Two of these, pushed in from both ends, keep the windings of a stepper motor off its 30 mm long iron; that makes 40,000 a year. From the stack's end, the iron has a 26 mm bore and eight poles 3.4 mm wide, with slots from 14.6 mm from the axis to an octagonal back (18.8 mm from the axis at the poles, 20.3 mm midway between them), R0.3 corners beside the poles and 1.7 mm mouths; each pole takes 40 turns of 0.425 mm wire, whose heads build up 3.1 mm, at about 92 °C. A cap surrounds the end with an octagonal room 38.1 mm across flats, whose floor is 6.1 mm from the iron at the end without a board, a central boss 26.9 mm across and a 2 mm keyway at x 10.9, y 17.4, while at one end a board sits 5.8 mm above the iron and is soldered to four 0.8 mm pins, 18.7 mm from the axis at 22.5 degrees and every 90 from there; the maker can't mould walls much under 0.6 mm.

Slot room is copper, so the liners are as thin as the mould allows: 0.62 mm, in PA6, injection-moulded with 0.5 degrees of draft. They are 14.7 mm long. Two leave 0.6 mm between them in the middle, so they never hold each other off the iron, and the wire bridges that gap without touching it.

At the end, the wire turns over saddles 0.8 mm thick with 0.5 mm rounded edges. At 4.96 mm wide, as over the liners' far ends, which the draft leans away from the pole, the winding rooms would cut that rounding off 0.13 mm early on each side, and the wire would turn its last 43 degrees over a blunt edge. The rounded saddle is therefore 4.7 mm wide, flush with the liners at the iron's end, and its rounding leads the wire to within about 6 degrees of the slot's direction. The heads then reach 3.9 mm, and an octagonal rim 4 mm high holds them from outside, with a small flange on each pole shoe inside. The rim is 37.8 mm across flats and clears the cap by about 0.2 mm.

A post in each corner leads the wire from coil to coil. Four are 1.8 mm high and carry the board at 5.8 mm; at the other end they clear the cap's floor by 0.3 mm. The other four are low, with 0.72 mm holes that grip the pins over 2.5 mm. A 1.6 mm key clocks the cap. One shape serves both ends, so one mould is enough.

The part in build123d (millimetres):

```python
"""Insulator. z = 0 lies on the end of the stack; the slot liners point to -z."""

import math
from build123d import *

BORE_D = 26
POLES = 8
POLE_W = 3.4
YOKE_R = 18.8  # from the axis to the back of the slots
SHOE_R = 14.6  # from the axis to the back of the pole shoes
SLOT_MOUTH = 1.7
SLOT_R = 0.3
LINER = 0.62  # the thinnest wall that the mould fills
LINER_PLAY = 0.03
LINER_L = 14.7
SADDLE = 0.8
SADDLE_W = 10
SADDLE_ROUND = 0.5
PLASTIC_DRAFT = 0.5
RIM_AF = 37.8
RIM_H = 4
RIM_CORNER_R = 1.5
FLANGE_BORE = 27.5
FLANGE_R = 14.5  # from the axis to the back of the flanges
POST_R = 18.7  # a post in each corner leads the wire from coil to coil
POST_D = 1.9
POST_RIB_W = 2.1
PIN_POST_H = 0.6  # every second post is low and takes a terminal pin
BOARD_POST_H = 1.8  # the others carry the board
KEY_W = 1.6  # clocks the cap
KEY_R = 20
KEY_H = 2.5
KEY_OFFSET = 4.6  # from the 45 degree line to the key's middle
PIN_D = 0.8
PIN_GRIP = 0.08
PIN_IN = 2.5
HALF_POLE = 180 / POLES
POLE_ANGLES = [2 * HALF_POLE * k for k in range(POLES)]
UP = (Align.CENTER, Align.CENTER, Align.MIN)


def turned(point, angle):
    c, s = math.cos(math.radians(angle)), math.sin(math.radians(angle))
    return point[0] * c - point[1] * s, point[0] * s + point[1] * c


def lean(height, angle):
    return height * math.tan(math.radians(angle))


ROOM_INSET = LINER_PLAY + LINER - lean(RIM_H, PLASTIC_DRAFT)  # of the winding rooms from the iron, at the rim
SADDLE_ROUND_W = POLE_W + 2 * (LINER_PLAY + LINER)  # over the saddle's rounded edges: flush with the liners at the iron's end
PIN_ANGLES = [angle + HALF_POLE for angle in POLE_ANGLES[::2]]
PINS = [turned((POST_R, 0), angle) for angle in PIN_ANGLES]
BOARD_POSTS = [turned((POST_R, 0), angle - 2 * HALF_POLE) for angle in PIN_ANGLES]


def octagon(across_flats):
    with BuildSketch(mode=Mode.PRIVATE) as outline:
        RegularPolygon(across_flats / 2, POLES, major_radius=False, rotation=HALF_POLE)
    return outline.sketch


def slot_corners(inset=0.0):
    """A winding slot that lies along x, inset from the iron."""
    cos, sin = math.cos(math.radians(HALF_POLE)), math.sin(math.radians(HALF_POLE))
    side, back = POLE_W / 2 + inset, YOKE_R - inset
    half = [turned(((SHOE_R + inset - side * sin) / cos, side), -HALF_POLE), turned((back, side), -HALF_POLE)]
    return half + [(back / cos, 0)] + [(x, -y) for x, y in reversed(half)]


def with_mouth(corners, inner_r):
    """The slot with its mouth, which runs in to inner_r."""
    shoe, half = corners[0][0], SLOT_MOUTH / 2
    return [(inner_r, -half), (shoe, -half), *corners, (shoe, half), (inner_r, half)]


def key_outline(play, side):
    """The key, beside the 45 degree line (side 1). Side -1 mirrors it, for the keyway as seen from the cap, and play widens it."""
    with BuildSketch(mode=Mode.PRIVATE) as outline:
        with Locations(Rotation(0, 0, 90 - side * 45) * Location((KEY_R + play, side * KEY_OFFSET))):
            Rectangle(KEY_R - YOKE_R + LINER / 2 + 4 * play, KEY_W + 2 * play, align=(Align.MAX, Align.CENTER))
    return outline.sketch


def slot_prisms(points, top, rib=False):
    """One drafted prism in each slot, from top down to the liners' ends, rounded beside the poles; a rib in its outer corner carries a post."""
    with BuildPart(mode=Mode.PRIVATE) as prism:
        with BuildSketch(Plane.XY.offset(top)):
            Polygon(*points, align=None)
            if rib:
                with Locations((POST_R + POST_RIB_W, 0)):
                    SlotCenterToCenter(2 * POST_RIB_W, POST_RIB_W, mode=Mode.SUBTRACT)
        extrude(amount=-top - LINER_L, taper=PLASTIC_DRAFT)
        across = prism.edges().filter_by(lambda edge: edge.length > LINER_L).sort_by(Axis.Y)
        fillet(across[:2] + across[-2:], SLOT_R)
    with BuildPart(mode=Mode.PRIVATE) as prisms:
        with PolarLocations(0, POLES, start_angle=HALF_POLE):
            add(prism.part)
    return prisms.part


def winding_rooms():
    return slot_prisms(with_mouth(slot_corners(ROOM_INSET), BORE_D / 2), RIM_H, rib=True)


def head_room():
    """The room for one coil's head, between rim and flange, over a saddle that is rounded for the wire."""
    back = YOKE_R - ROOM_INSET
    with BuildPart(mode=Mode.PRIVATE) as room:
        with BuildSketch(Plane.XY.offset(RIM_H)):
            with Locations(((FLANGE_R + back) / 2, 0)):
                Rectangle(back - FLANGE_R, SADDLE_W)
        extrude(amount=SADDLE - SADDLE_ROUND - RIM_H, taper=PLASTIC_DRAFT)
        with BuildSketch(Plane.YZ):
            RectangleRounded(SADDLE_ROUND_W, 2 * SADDLE, SADDLE_ROUND)
        extrude(amount=YOKE_R, mode=Mode.SUBTRACT)
    return room.part


room = head_room()
with BuildPart() as insulator:
    with BuildSketch() as rim:
        add(octagon(RIM_AF))
        fillet(rim.vertices(), RIM_CORNER_R)
    extrude(amount=RIM_H, taper=PLASTIC_DRAFT)
    extrude(key_outline(0, 1), amount=KEY_H, taper=PLASTIC_DRAFT)
    Cone(FLANGE_BORE / 2, FLANGE_BORE / 2 + lean(RIM_H, PLASTIC_DRAFT), RIM_H, align=UP, mode=Mode.SUBTRACT)
    add(slot_prisms(slot_corners(LINER_PLAY), 0))
    with PolarLocations(0, POLES):
        add(room, mode=Mode.SUBTRACT)
    add(winding_rooms(), mode=Mode.SUBTRACT)
    for places, height in ((PINS, PIN_POST_H), (BOARD_POSTS, BOARD_POST_H)):
        with Locations(*[(x, y, RIM_H) for x, y in places]):
            Cone(POST_D / 2, POST_D / 2 - lean(height, 2 * PLASTIC_DRAFT), height, align=UP)
    with Locations(*[(x, y, RIM_H + PIN_POST_H) for x, y in PINS]):
        Hole((PIN_D - PIN_GRIP) / 2, PIN_IN)

result = insulator.part
```
